A power converter on a drone gives off 40 W through its flat top, 61 × 57.9 mm, and must stay within 35 K of the outside air. Ten coolers a year are needed. The converter hangs from a cover's roof on four round posts, 6 mm in diameter, at the corners of a 50.8 × 48.3 mm rectangle; M3 screws come up through the converter into them.

The roof's underside is 22.5 mm above the converter's top. About 2.7 L/s of outside air enters through the cover's wall and blows along the 61 mm side. Keep it light.

Forty watts within 35 K asks for at least 1.15 W/K from a small flow of air, so the part needs much surface in little room. Skived fins give that: they are cut up from the 6063 block itself, so there is no joint for the heat to cross, and they can be very thin.

Seventeen fins, 0.4 mm thick, 19 mm high and 61 mm long, have 17 × 2 × 61 × 19 mm² = 394 cm². I expect about 1.5 W/K, a rise of 27 K, still to be tested. At 2.4 mm pitch they leave 2 mm gaps in line with the air.

The fins span 38.8 mm and so clear the posts by 1.7 mm on each side. The base is 2.5 mm thick, matches the converter's outline, and has four 3.4 mm holes. Posts of 20 mm then fill the height to the roof, 1 mm above the fins.

The model, in FreeCAD:

```python
"""Heat sink. The converter lies under it on thermal paste; its screws clamp only metal, against the four posts."""

import FreeCAD as App
import Part
from FreeCAD import Vector

M3_CLEAR = 3.4
CONVERTER = (61, 57.9, 12.7)
CONVERTER_SCREWS = (50.8, 48.3)
SINK_BASE = 2.5
FIN, FIN_PITCH, FINS = (0.4, 19), 2.4, 17  # 390 cm2 in 2.7 L/s of outside air: 1.5 W/K, so the converter's 40 W lift it by 27 K


def corners(width, height):
    return [(i * width / 2, j * height / 2) for i in (-1, 1) for j in (-1, 1)]


length, width = CONVERTER[:2]
sink = Part.makeBox(length, width, SINK_BASE, Vector(-length / 2, -width / 2, 0))
sink = sink.cut([Part.makeCylinder(M3_CLEAR / 2, SINK_BASE, Vector(x, y, 0)) for x, y in corners(*CONVERTER_SCREWS)])

fins = []
for i in range(FINS):
    y = (i - (FINS - 1) / 2) * FIN_PITCH
    fins.append(Part.makeBox(length, *FIN, Vector(-length / 2, y - FIN[0] / 2, SINK_BASE)))
sink = sink.multiFuse(fins).removeSplitter()

result = sink
Part.show(result)
```
